Three slides run in this block and carry the jaws of a small pneumatic gripper that works dry, among fine chips. From its split face, each slide (flange 21.94 x 6.94 mm, 24.7 mm long, neck 9.4 mm wide) has its mid-height 10 mm down and moves 4 mm outward at 90, 210 and 330 degrees from 6.5 mm off the axis, bringing up to 260 N sideways from 19 mm below its middle; a lever carrier hangs three lugs, 12 mm wide, 6.4 mm down and 16.5 mm out above the slides. The cylinder block on the split brings M3 screws at 23 mm radius (30, 150, 270) and 3 mm dowels standing 4 mm out at 26 mm (210, 330), the jaws pass 29.7 mm off the axis, and the underside takes a cover with M2 screws at 16 mm radius (30, 150, 270) and M4 bolt heads on a 48 mm circle (49, 169, 289); 500 a year.

The slides set the accuracy, so the three T-slots are milled in one set-up with the outside. The material is 6061 from round bar, hard anodised to give the steel slides a hard track.

The slots are 22 × 7 mm with a 10 mm neck. Twisted by 260 N at 19 mm, a slide bears on lip and ceiling with about 300 N each. The lips are 3.5 mm thick. Of the 18 mm of guide, 7.5 mm may lie beside a bolt's counterbore, and the other 10.5 mm alone would bend at 6 × 300 × 2.9/(10.5 × 3.5²) = 41 MPa.

Above the slots, 6.5 mm of ceiling holds a three-armed nest, 12.15 mm wide, that goes right through. It sets the carrier's angle and lets the levers reach the slides. The dowel holes are 3.03 mm, so the upper block slips on. A recess 1 mm deep takes the cover, and six shallow pockets save weight.

The model, in FreeCAD:

```python
"""Guide block. The jaw-side block; z = 0 is the working face."""

import math
import FreeCAD as App
import Part
from FreeCAD import Vector

PITCH = {2: 0.4, 3: 0.5, 4: 0.7, 5: 0.8}
TAP_DRILL = {2: 1.6, 3: 2.5, 4: 3.3, 5: 4.2}
CLEARANCE = {2: 2.4, 3: 3.4, 4: 4.5}
EDGE = 0.3  # chamfer on outer edges and lead-ins
MOUTH = 0.2  # chamfer on small holes
LEAD = 0.5  # chamfer where pieces meet out of sight
DOWEL_D = 3  # DIN 6325 m6, hardened
FREE_D = DOWEL_D + 0.03
DOWEL_ROOM = 0.3  # under a dowel's free end
REAM_STOCK, REAM_RUNOUT = 0.2, 0.6  # a reamed hole's pilot is so much narrower and deeper
JAW_ANGLES = (210, 330, 90)
FLAT_ANGLES = (270, 30, 150)
JAW_FACE_R = 29.5
FLAT_R = 28
CORNER_R = 2.5
FACE_Z = 16  # the working face, above the jaws' tips
GUIDE_H = 17
SEAM = 0.2
TIE_THREAD = 3
TIE_R = 23
TIE_DEPTH = 8
DOWEL_R = 26
DOWEL_DEPTH = 4
DOWEL_ANGLES = JAW_ANGLES[:2]
MOUNT_THREAD = 4
BOLT_PCD, BOLT_TURN, BOLT_BORE_D, BOLT_BORE_DEPTH = 48, 19, 7.5, 4.3
POCKET_WALL, POCKET_FROM_SCREW, POCKET_FROM_JAW, POCKET_FROM_AXIS, POCKET_R = 2, 4.5, 9.5, 20.5, 3.3
GUIDE_POCKET_DEPTH = 5
SLIDE_Z = 23
SLOT_W, SLOT_H, SLOT_NECK_W = 22, 7, 10
SLOT_BLEND_R, LIP_CHAMFER = 6, 0.5
LIP_H = SLIDE_Z - FACE_Z - SLOT_H / 2
CEILING_T = GUIDE_H - LIP_H - SLOT_H
LUG_W = 12
LUG_BLEND_R = 5
NEST_W, NEST_R, NEST_CORNER_R = LUG_W + 0.15, 18.5, 3.3
COVER_RECESS = 1
COVER_CORNER_R = 3.5
COVER_PLAY = 0.4
COVER_THREAD = 2
COVER_SCREW_R = 16
COVER_THREAD_DEPTH = 5.5


def polar(r, angle, across=0):
    """The point r out along a direction and so far to the left of it."""
    c, s = math.cos(math.radians(angle)), math.sin(math.radians(angle))
    return (r * c - across * s, r * s + across * c)


TIE_POINTS = [polar(TIE_R, a) for a in FLAT_ANGLES]
DOWEL_POINTS = [polar(DOWEL_R, a) for a in DOWEL_ANGLES]
BOLT_POINTS = [polar(BOLT_PCD / 2, a + BOLT_TURN) for a in FLAT_ANGLES]
COVER_POINTS = [polar(COVER_SCREW_R, a) for a in FLAT_ANGLES]


def pilot_depth(thread, depth):
    """How deep the tap drill goes for a blind thread."""
    return depth + 2 * PITCH[thread]


def reamer_pilot(d):
    """The drill that goes before a reamer."""
    return round(d - REAM_STOCK, 1)


def hole(*steps, mouth):
    """Cutter for a hole that runs down from z = 0: (diameter, depth) steps, a chamfered mouth and a drill's point."""
    outline, top = [(0, 0), (steps[0][0] / 2 + mouth, 0)], mouth
    for d, depth in steps:
        outline += [(d / 2, -top), (d / 2, -depth)]
        top = depth
    outline += [(0, -top - steps[-1][0] / 2 / math.tan(math.radians(70))), (0, 0)]
    profile = Part.Face(Part.makePolygon([Vector(x, 0, z) for x, z in outline]))
    return profile.revolve(Vector(0, 0, 0), Vector(0, 0, 1), 360)


def tapped(thread, depth):
    """Cutter for a blind thread."""
    return hole((thread, depth), (TAP_DRILL[thread], pilot_depth(thread, depth)), mouth=MOUTH)


def reamed(d, depth):
    """Cutter for a blind dowel hole."""
    return hole((d, depth), (reamer_pilot(d), depth + REAM_RUNOUT), mouth=MOUTH)


def sink(part, cutter, places, out=(0, 0, 1)):
    """Takes a cutter out of the piece at each place on a face that looks along out."""
    turn = App.Rotation(Vector(0, 0, 1), Vector(*out))
    for place in places:
        part = part.cut(cutter.transformed(App.Placement(Vector(*place), turn).toMatrix()))
    return part


def at_height(points, z):
    return [(x, y, z) for x, y in points]


def edges_at(part, z, within=math.inf):
    """The edges at a height whose centres lie within a radius of the axis."""
    centres = [(e, e.CenterOfMass) for e in part.Edges]
    return [e for e, c in centres if abs(c.z - z) < 0.01 and math.hypot(c.x, c.y) < within]


def rounded(points, radii):
    """A closed wire through the points, each corner rounded to its radius."""
    points = [Vector(x, y, 0) for x, y in points]
    corners = []
    for before, p, after, r in zip(points[-1:] + points[:-1], points, points[1:] + points[:1], radii):
        if not r:
            corners.append([p])
            continue
        u, v = (before - p).normalize(), (after - p).normalize()
        half = u.getAngle(v) / 2
        reach = r / math.tan(half)
        middle = p + (u + v).normalize() * (r / math.sin(half) - r)
        corners.append([p + u * reach, middle, p + v * reach])
    edges = []
    for corner, following in zip(corners, corners[1:] + corners[:1]):
        if len(corner) == 3:
            edges.append(Part.Arc(*corner).toShape())
        edges.append(Part.LineSegment(corner[-1], following[0]).toShape())
    return Part.Wire(edges)


def prism(wire, z, height):
    """The outline's solid from z, so far up."""
    return Part.Face(wire.translated(Vector(0, 0, z))).extrude(Vector(0, 0, height))


def housing_outline():
    half_flat = (2 * JAW_FACE_R - FLAT_R) / math.sqrt(3)
    points = [polar(FLAT_R, a, across) for a in sorted(FLAT_ANGLES) for across in (-half_flat, half_flat)]
    return rounded(points, [CORNER_R] * 6)


def pocket_outline(angle, side):
    """A rounded triangle between a wide flat, its screw, the next jaw and the carrier's seat."""
    outer, from_jaw, inner = FLAT_R - POCKET_WALL - POCKET_R, POCKET_FROM_JAW + POCKET_R, POCKET_FROM_AXIS + POCKET_R
    centres = [(outer, POCKET_FROM_SCREW + POCKET_R), (outer, outer * math.sqrt(3) - 2 * from_jaw), polar(inner, 60 - math.degrees(math.asin(from_jaw / inner)))]
    points = [Vector(*polar(r, angle, side * across), 0) for r, across in centres[::side]]
    return Part.Face(Part.makePolygon(points + points[:1])).makeOffset2D(POCKET_R)


def star_outline(reach, width, blend, corner=0):
    """Three arms toward the jaws."""
    points = []
    for a in sorted(JAW_ANGLES):
        points += [polar(reach, a, -width / 2), polar(reach, a, width / 2), polar(width / math.sqrt(3), a + 60)]
    return rounded(points, [corner, corner, blend] * 3)


def nest_outline():
    return star_outline(NEST_R, NEST_W, LUG_BLEND_R, NEST_CORNER_R)


def cover_outline(play=0):
    corner_r = 2 * (COVER_SCREW_R / 2 + COVER_CORNER_R + play)
    return rounded([polar(corner_r, a) for a in sorted(FLAT_ANGLES)], [COVER_CORNER_R + play] * 3)


def slot_mouth(angle, grow=0):
    """A T-slot's guiding faces, across the slot and up from the working face."""
    side, low, high = SLOT_W / 2 + grow, LIP_H - grow, LIP_H + SLOT_H + grow
    corners = [(-side, low), (side, low), (side, high), (-side, high), (-side, low)]
    return Part.makePolygon([Vector(*polar(JAW_FACE_R - EDGE + grow, angle, across), z) for across, z in corners])


block = prism(housing_outline(), 0, GUIDE_H)
block = block.makeChamfer(SEAM, edges_at(block, GUIDE_H))
block = block.makeChamfer(EDGE, edges_at(block, 0))
# Three T-slots that meet at the centre, their lead-ins, and the cover's recess
block = block.cut(prism(star_outline(JAW_FACE_R + 1, SLOT_NECK_W, SLOT_BLEND_R), 0, LIP_H))
lips = [star_outline(JAW_FACE_R + 1, SLOT_NECK_W + 2 * grow, SLOT_BLEND_R - grow).translated(Vector(0, 0, LIP_H - LIP_CHAMFER + grow))
        for grow in (0, LIP_CHAMFER)]
block = block.cut(Part.makeLoft(lips, True, True))
block = block.cut(prism(star_outline(JAW_FACE_R + 1, SLOT_W, 0), LIP_H, SLOT_H))
for a in JAW_ANGLES:
    block = block.cut(Part.makeLoft([slot_mouth(a, grow) for grow in (0, EDGE)], True, True))
block = block.cut(prism(cover_outline(COVER_PLAY), 0, COVER_RECESS))
block = sink(block, tapped(COVER_THREAD, COVER_THREAD_DEPTH), at_height(COVER_POINTS, COVER_RECESS), (0, 0, -1))
# Nest that clocks the carrier and shuts its pins in, pockets, threads and dowel holes
block = block.cut(prism(nest_outline(), GUIDE_H, -CEILING_T))
for z, size in ((GUIDE_H, LEAD), (GUIDE_H - CEILING_T, MOUTH)):
    block = block.makeChamfer(size, edges_at(block, z, NEST_R + 0.1))
for a in FLAT_ANGLES:
    for side in (1, -1):
        pocket = pocket_outline(a, side).translated(Vector(0, 0, GUIDE_H))
        block = block.cut(pocket.extrude(Vector(0, 0, -GUIDE_POCKET_DEPTH)))
block = sink(block, tapped(TIE_THREAD, TIE_DEPTH), at_height(TIE_POINTS, GUIDE_H))
block = sink(block, reamed(FREE_D, DOWEL_DEPTH + DOWEL_ROOM), at_height(DOWEL_POINTS, GUIDE_H))
# Counterbores for the bolts that hold the gripper from this side
block = sink(block, hole((BOLT_BORE_D, BOLT_BORE_DEPTH), (CLEARANCE[MOUNT_THREAD], GUIDE_H), mouth=MOUTH), at_height(BOLT_POINTS, 0), (0, 0, -1))

result = block
Part.show(result)
```
